This is the hinge pin of a powered prosthetic finger. The finger swings 105° on it, and students must be able to pull it out from one side to change a finger.

From the finger's middle plane, the same on both sides:
- 0 to 3 mm: a bronze gear wheel, bore 4 mm
- 3.05 to 5.4 mm: a cheek of the finger's soft polyurethane bone, hole 3.71 mm; pin and finger turn together
- 5.55 to 9.55 mm: a plastic bush, bore 4 mm, in the palm's lug
- 9.75 mm: the lug's outer face; nothing may stand out beyond it

Held load and gear force together put up to 315 N across the pin, mostly through the wheel. The pin must not creep sideways in use. Dry indoor use, forty a year.

The pin has to run in the bushes, stay put in a soft bone and still come out. It is turned from 303 stainless, 3.96 mm across, which leaves 0.04 mm of play in the bushes. It is 19.1 mm long, so each end lies 0.2 mm inside its lug's outer face while the finger stands in the middle. The finger has 0.15 mm of side play to each bush and takes the pin with it, so a pin flush with both lugs, 19.5 mm long, could stand out 0.15 mm beyond one of them. The ends of this one reach 9.55 + 0.15 = 9.70 mm at most.

With 315 N spread over the wheel and carried at the bushes' middles, 7.55 mm out, the moment is 157 × (7.55 − 1.5) = 950 N mm. On a section modulus of 6.1 mm³ that is about 156 MPa, safe for this steel.

The cheeks' holes are 0.25 mm smaller than the pin, so they grip it. Under each cheek's middle, 4.2 mm from the centre, is a groove 1.3 mm wide and 3.7 mm across. The polyurethane relaxes into it and stops the pin from creeping, yet gives way to a firm pull. For that pull, one end has an M1.6 thread 3 mm deep. Ends are chamfered 0.3 mm to enter the cheeks without cutting them.

CAD program (build123d, mm):

```python
"""Knuckle shaft."""

from build123d import *

CHAMFER = 0.3
PULL_D, PULL_L, PULL_DRILL_D, PULL_DRILL_L = 1.6, 3, 1.25, 4.5  # the shaft is drawn out by an M1.6 screw
SHAFT_D = 3.96
RING_D, RING_W = 3.7, 1.3  # two grooves in a knuckle shaft, into which the fork's cheeks relax
KNUCKLE_SHAFT_L = 19.1  # its ends stay within the lugs when the finger shifts 0.15 sideways
FORK_GAP = 6.1
FORK_W = 10.8


def block(x, y, z):
    """A box between two values on each axis."""
    (x0, x1), (y0, y1), (z0, z1) = sorted(x), sorted(y), sorted(z)
    return Solid.make_box(x1 - x0, y1 - y0, z1 - z0, Plane((x0, y0, z0)))


def both(half):
    return -half, half


def pin(d, length, flat=None, span=None):
    """A chamfered rod about its middle; flat: its height on the +y side, over that span of z."""
    with BuildPart() as part:
        Cylinder(d / 2, length)
        chamfer(part.edges().filter_by(GeomType.CIRCLE), CHAMFER)
        if flat:
            add(block(both(d), (flat, d), span), mode=Mode.SUBTRACT)
    return part.part


RINGS = both((FORK_GAP + FORK_W) / 4)


def pull_thread(end):
    """The tapped hole in a pin's -z end."""
    with BuildPart() as hole:
        with BuildSketch(Plane.XZ):
            with Locations((0, end)):
                Polygon((0, 0), (PULL_D / 2, 0), (PULL_D / 2, PULL_L), (PULL_DRILL_D / 2, PULL_L),
                        (PULL_DRILL_D / 2, PULL_DRILL_L - 0.3 * PULL_DRILL_D), (0, PULL_DRILL_L), align=None)
        revolve(axis=Axis.Z)
    return hole.part


with BuildPart() as shaft:
    add(pin(SHAFT_D, KNUCKLE_SHAFT_L))
    with BuildSketch(Plane.XZ):
        with Locations(*[(RING_D / 2, z) for z in RINGS]):
            Rectangle(1, RING_W, align=(Align.MIN, Align.CENTER))
    revolve(axis=Axis.Z, mode=Mode.SUBTRACT)
    add(pull_thread(-KNUCKLE_SHAFT_L / 2), mode=Mode.SUBTRACT)

result = shaft.part
```
